A welding robot draws wire from a 15 kg spool, and the spool must not run on when the wire stops. This part carries the spool on a fixed steel spindle and takes the brake's drag. Distances start at the brake lining's face.

- Lining: felt ring, 58 outside, pressed by the part's rear face.
- Spindle: 19.8 diameter up to 70, then 12, with an M12 thread at its end. Two spanner flats, 16.8 across, interrupt the 19.8 from 28 to 40.
- Brake spring: 22 outside, 47 long when fitted, between 24 mm washers, held by a nut on the spindle. It pushes the part against the felt with about 90 N. The inner washer sits at 74.
- Spool: 300 x 100, bore 52, with a driving hole 44.5 from the axis; a 9 mm pin with an M5 thread enters it.
- A hand nut, M36 x 2, holds the spool on.

Design for 200 N sideways, slow turning, no lubrication and metal dust. 400 a year.

Dry running on a steel spindle asks for acetal: it slides without grease, and turning from rod needs no mould at 400 a year.

The barrel is 50 mm across, so a 52 mm spool slips on easily, and 103 mm long for a spool 100 wide. A disc of 135 mm, 6 mm thick, backs the spool and has the hole for the driving pin at 44.5 mm. That pin makes the spool turn with the braked hub instead of slipping on it.

The 20 mm bore is 74 mm long and runs on 70 mm of spindle, less 12 mm at the spanner flats. The spool's middle, at 56, lies over the 30 mm beyond the flats. If these alone carry the 200 N, that is 200 / (20 x 30) = 0.33 MPa, still very little for acetal. Beyond it the bore widens to 25 mm; the step takes the spring's washer, and the spring stays hidden inside.

The nose carries the M36 x 2 thread behind a 4 mm relief. At the relief 4.1 mm of wall remains over the spring's bore.

CAD program (FreeCAD, mm):

```python
"""Spool hub. Its axis is z, and the brake lining's face lies at z = 10."""

import FreeCAD as App
import Part
from FreeCAD import Vector

LEAD_IN = 0.5
CLEAR = {3: 3.4, 4: 4.5, 5: 5.5, 6: 6.6, 8: 9, 10: 11, 12: 13.5, 16: 18}
SPINDLE = 20
SPOOL_HUB = 50
SPOOL_DISC = 135
SPOOL_LENGTH = 103
DRIVE_PIN = 44.5  # from the axis, as on a spool S 300 to ISO 544
HUB_START = 10
SPRING_SEAT = 84
HUB_END = 136


def revolved(corners):
    """A body of revolution about z, through corners (radius, z)."""
    points = [Vector(r, 0, z) for r, z in corners]
    face = Part.Face(Part.makePolygon(points + points[:1]))
    return face.revolve(Vector(0, 0, 0), Vector(0, 0, 1), 360)


def make_spool_hub():
    disc_top = HUB_START + 6
    shoulder = disc_top + SPOOL_LENGTH
    # Every free corner is chamfered.
    hub = revolved([
        (SPINDLE / 2 + LEAD_IN, HUB_START),
        (SPOOL_DISC / 2 - LEAD_IN, HUB_START),
        (SPOOL_DISC / 2, HUB_START + LEAD_IN),
        (SPOOL_DISC / 2, disc_top - LEAD_IN),
        (SPOOL_DISC / 2 - LEAD_IN, disc_top),
        (SPOOL_HUB / 2, disc_top),
        (SPOOL_HUB / 2, shoulder - LEAD_IN),
        (SPOOL_HUB / 2 - LEAD_IN, shoulder),
        # thread relief
        (33.2 / 2, shoulder),
        (33.2 / 2, shoulder + 4),
        # spool nut
        (36 / 2, shoulder + 4),
        (36 / 2, HUB_END - LEAD_IN),
        (36 / 2 - LEAD_IN, HUB_END),
        (25 / 2 + LEAD_IN, HUB_END),
        (25 / 2, HUB_END - LEAD_IN),
        (25 / 2, SPRING_SEAT),
        (SPINDLE / 2 + LEAD_IN, SPRING_SEAT),
        (SPINDLE / 2, SPRING_SEAT - LEAD_IN),
        (SPINDLE / 2, HUB_START + LEAD_IN),
    ])
    # drive pin
    pin_hole = Part.makeCylinder(CLEAR[5] / 2, 8, Vector(0, DRIVE_PIN, HUB_START - 1))
    return hub.cut(pin_hole)


result = make_spool_hub()
Part.show(result)
```
